This is the front wall of a heated shaker cabinet, behind its fold-down door. Heights are from the cabinet's foot, widths from its left side, in mm.

- Fits inside a cover 1,267 wide, its top's underside at 558.5. The cover has 40 wide feet at both sides.
- Foot: six 4.8 tapping screws from below, 22 behind the front, at 84 to 1114 every 206.
- Chamber behind: 68 to 932 wide, floor at 72, ceiling at 537, lower corners of radius 15.
- Door gasket: flat band 24 wide, outer edges at 33 and 967, 43 and 546.
- Hinge: six 4.2 screws, 100 to 900, height 31.
- Catches: 3.5 screws at 20 and 980, heights 475 ± 26.5.
- Door stays: M4 screws at 19.9 and 980.1, heights 185 ± 13, into 8 mm backing plates. The right plate is welded to an upright post, behind the sheet at 994 to 1026. One stay may pull with 1.1 kN.
- Control panel: 4.2 screws from behind at 1137 ± 45, heights 24 and 536; 25 cable hole at (1137, 190).
- Door switch: 16 hole at (981, 539).
- 400 a year.

Hinge, catches, stays and gasket only work together if they share one plane, so a single 1.5 mm sheet of DC01 carries them all. It is laser-cut, bent once, welded into the cabinet and powder-coated.

The opening is 864 × 448 mm. Its sides, floor and lower corners follow the chamber, so there is no lip to wipe over. Its top edge stops 17 mm below the ceiling. Cut level with the ceiling, it would leave 21 mm of sheet for a 24 mm gasket; now there are 38.

Hands reach in over the opening's edges, and left sharp from the laser these could cut them. Before the sheet is welded in, they are broken by 0.3 mm: the front edge all round, and the back edge along the top, which hangs free below the ceiling. At the sides and floor the back edge stays square, as the chamber is welded on there.

A 40 mm flange along the bottom takes the six foot screws. It starts 42 mm from each side, clear of the cover's own feet.

Hinge and catch screws cut their threads in the sheet, through 3.3 and 2.7 mm holes. The stays pull too hard for that. Their screws pass 4.5 mm holes into the backing plates, which spread the 1.1 kN. The right plate needs its post as well, because the sheet beside it runs on free to the cabinet's far side.

The model, in OpenSCAD:

```openscad
/* Front. x = 0 is the sheet's front face and y = 0 the cabinet's left side.
   The cabinet's foot lies at z = 140, so z is 140 more than the heights given above. */

$fn = 96;

FRONT = [90, 0, 90];  // turns a tool's x to the right, its y up and its z to the front
UP = [0, 0, 0];
SIDES = [-1, 1];
// hole for each screw
CLEAR_4 = 4.5;
CLEAR_4_2 = 4.5;
// core hole for each tapping screw
PILOT_3_5 = 2.7;
PILOT_4_2 = 3.3;
PILOT_4_8 = 3.8;
EDGE_BREAK = 0.3;  // by hand, round the sheet's outline and in the opening
WIDTH = 1270;
DECK_Z = 140;
TOP_Z = 700;
SHELL_T = 1.5;
SEAM = 0.2;
FLANGE = 40;
DECK_T = 4;
DECK_SCREWS = [for (k = [0:5]) [-22, 84 + k * 206, DECK_Z - DECK_T]];
MID = 500;
CHAMBER_W = 864;
FLOOR_Z = 212;
MOUTH_Z = 660;
CHAMBER_R = 15;
DOOR_W = 1000;
FASCIA_Y = [1004, WIDTH];
PAN_IN = 5;
PAN_Z = [146, 694];
DOOR_HALF = DOOR_W / 2 - PAN_IN;
HINGE_T = 1.5;
KNUCKLE = 7;
HINGE_HOLE = 23;
HINGE_Z = PAN_Z[0] - HINGE_T + KNUCKLE / 2;
HINGE_SCREWS = [for (k = [0:5]) k * 160 - 400];
FRAME_SCREWS = [for (y = HINGE_SCREWS) [HINGE_T, MID + y, HINGE_Z + HINGE_HOLE]];
CATCH_Y = 480;
CATCH_Z = 615;
CATCH_PITCH = 53;
CATCH_SCREWS = [for (s = SIDES, k = SIDES) [2, MID + s * CATCH_Y, CATCH_Z + k * CATCH_PITCH / 2]];
REED = [0, 981, 679];
REED_HOLE = 16;
STAY_TOP = [7.5, 325];
LINK_T = 3;
LINK_GAP = 0.3;
LINK_Y = [for (k = [0:2]) DOOR_HALF - LINK_GAP - k * (LINK_T + LINK_GAP)];  // outer faces of lower link, upper link and bracket
STAY_FIXINGS = [for (s = SIDES) [s * 13, 8]];
STAY_SCREWS = [for (s = SIDES, p = STAY_FIXINGS) [LINK_T, MID + s * (LINK_Y[2] - p[1]), STAY_TOP[1] + p[0]]];
KEYPAD_Y = (FASCIA_Y[0] + FASCIA_Y[1]) / 2;
FASCIA_SCREWS = [for (s = SIDES, z = [PAN_Z[0] + 18, PAN_Z[1] - 18]) [-SHELL_T, KEYPAD_Y + s * 45, z]];
FASCIA_GROMMET = [0, KEYPAD_Y, 330];


module holes(points, way, d, reach = 8) {
    for (p = points)
        translate(p) rotate(way) cylinder(d = d, h = 2 * reach, center = true);
}

// The outline of an opening with round corners.
module opening(size, r, grow = 0) {
    offset(r = r + grow) offset(delta = -r) square(size, center = true);
}

// Cuts an opening in the sheet, and breaks its front edge all round and its back edge along the top.
module window(point, way, size, r, reach = 8) {
    translate(point) rotate(way) {
        linear_extrude(2 * reach, center = true) opening(size, r);
        hull() {
            translate([0, 0, -EDGE_BREAK]) linear_extrude(reach) opening(size, r);
            linear_extrude(reach) opening(size, r, EDGE_BREAK);
        }
        hull()  // the back break runs out in the top corners, so that the sides stay square for the weld
            for (rise = [0, EDGE_BREAK])
                translate([0, rise, EDGE_BREAK - SHELL_T - rise - reach]) linear_extrude(reach) opening(size, r);
    }
}

// A corner of the sheet, with its front edge broken.
module corner(r, sides) {
    k = 1 / cos(45);
    flat = SHELL_T - EDGE_BREAK;
    if (sides == 4)
        rotate(45) {
            cylinder(r = r * k, h = flat, $fn = 4);
            translate([0, 0, flat])
                cylinder(r1 = r * k, r2 = (r - EDGE_BREAK) * k, h = EDGE_BREAK, $fn = 4);
        }
    else {
        cylinder(r = r, h = flat);
        translate([0, 0, flat]) cylinder(r1 = r, r2 = r - EDGE_BREAK, h = EDGE_BREAK);
    }
}

// The flat sheet, round at its top corners and square at its foot.
module panel() {
    edge = SHELL_T + SEAM / 2;
    r = SHELL_T;
    translate([-SHELL_T, 0, 0]) rotate(FRONT) hull()
        for (y = [edge + r, WIDTH - edge - r]) {
            translate([y, DECK_Z + 2 * SHELL_T + r, 0]) corner(r, 4);
            translate([y, TOP_Z - edge - r, 0]) corner(r, $fn);
        }
}

// Bent foot flange, with an inner radius of one sheet thickness.
module foot() {
    t = SHELL_T;
    centre = [-2 * t, DECK_Z + 2 * t];
    steps = 24;
    span = [FLANGE + 2, WIDTH - FLANGE - 2];
    translate([0, span[1], 0]) rotate([90, 0, 0])
        linear_extrude(span[1] - span[0])
            polygon(concat(
                [[-FLANGE, DECK_Z]],
                [for (i = [0:steps]) let (a = -90 + 90 * i / steps) centre + 2 * t * [cos(a), sin(a)]],
                [[0, DECK_Z + FLANGE], [-t, DECK_Z + FLANGE]],
                [for (i = [0:steps]) let (a = -90 * i / steps) centre + t * [cos(a), sin(a)]],
                [[-FLANGE, DECK_Z + t]]
            ));
}

// The front of the shell, let into the hood, with its foot flange.
module end_sheet() {
    difference() {
        union() {
            panel();
            foot();
        }
        holes(DECK_SCREWS, UP, PILOT_4_8);
    }
}

difference() {
    end_sheet();
    window([0, MID, (FLOOR_Z + MOUTH_Z) / 2], FRONT, [CHAMBER_W, MOUTH_Z - FLOOR_Z], CHAMBER_R);
    holes(FRAME_SCREWS, FRONT, PILOT_4_2);
    holes(CATCH_SCREWS, FRONT, PILOT_3_5);
    holes(STAY_SCREWS, FRONT, CLEAR_4);
    holes(FASCIA_SCREWS, FRONT, CLEAR_4_2);
    holes([REED], FRONT, REED_HOLE);
    holes([FASCIA_GROMMET], FRONT, 25);
}
```
